This is the inlet-side wall of a centrifugal fan wheel that turns at 3,230 rpm and moves 4,500 m³/h of room air at -20 to 60 °C. Taking the inner face of the wheel's back disc as datum, with z toward the inlet, a fixed nozzle of 227 mm outside diameter ends at z = 142 mm and must never touch; six aluminium blades, 3 mm thick, run from 124 to 177.5 mm radius, have their edges cut to suit this part, and need an outlet 100 mm wide at their tips; bracket legs pass 236 mm from the axis. Spring clips for balancing have to slip about 6 mm deep over its outer edge, and the yearly number is 3,000.

The shroud guides air from the eye to the blade tips and holds one edge of every blade. I spin it from 3 mm aluminium 5083, which forms well when soft and welds to the blades; the pan's bottom is parted off to open the eye.

The eye is 232 mm inside, 2.5 mm clear of the nozzle all round. It begins at z = 147 mm and stays straight for 6.6 mm, so the gap is even over the 5 mm overlap. A 35 mm radius then turns the air outward into a 10° cone. The passage narrows from 118 mm at the blades' inner ends to 100 mm at their tips. The circumference grows by 43% on the way, but the flow area by only 21%.

The outside is 394 mm, 39 mm from the legs. Its rim is turned back toward the inlet, which stiffens the edge and gives the clips nearly 6 mm of straight metal. As a free ring the rim sees 2,660 x 66.6² = 12 MPa at speed, before the blades' pull.

CAD program (build123d, mm):

```python
"""Shroud. Here z starts at the eye's free edge, the brief's z = 147 mm, and points the other way, toward the back disc."""

from math import radians, tan
from build123d import *

WHEEL_T = 3
RIM_BEND = 4
SHROUD_R = 197
SHROUD_RIM = 14
EYE_R, EYE_H, EYE_BEND, SHROUD_CONE = 116, 36, 35, 10
SHROUD_H = EYE_H + (SHROUD_R - EYE_R) * tan(radians(SHROUD_CONE))
SHROUD_LINE = FilletPolyline((EYE_R, 0), (EYE_R, EYE_H), (SHROUD_R, SHROUD_H), (SHROUD_R, SHROUD_H - SHROUD_RIM), radius=(EYE_BEND, RIM_BEND + WHEEL_T))
line = SHROUD_LINE
thickness = WHEEL_T

with BuildPart() as p:
    with BuildSketch(Plane.XZ):
        with BuildLine():
            add(line)
            offset(amount=thickness, side=Side.RIGHT)
        make_face()
    revolve(axis=Axis.Z)

result = p.part
```
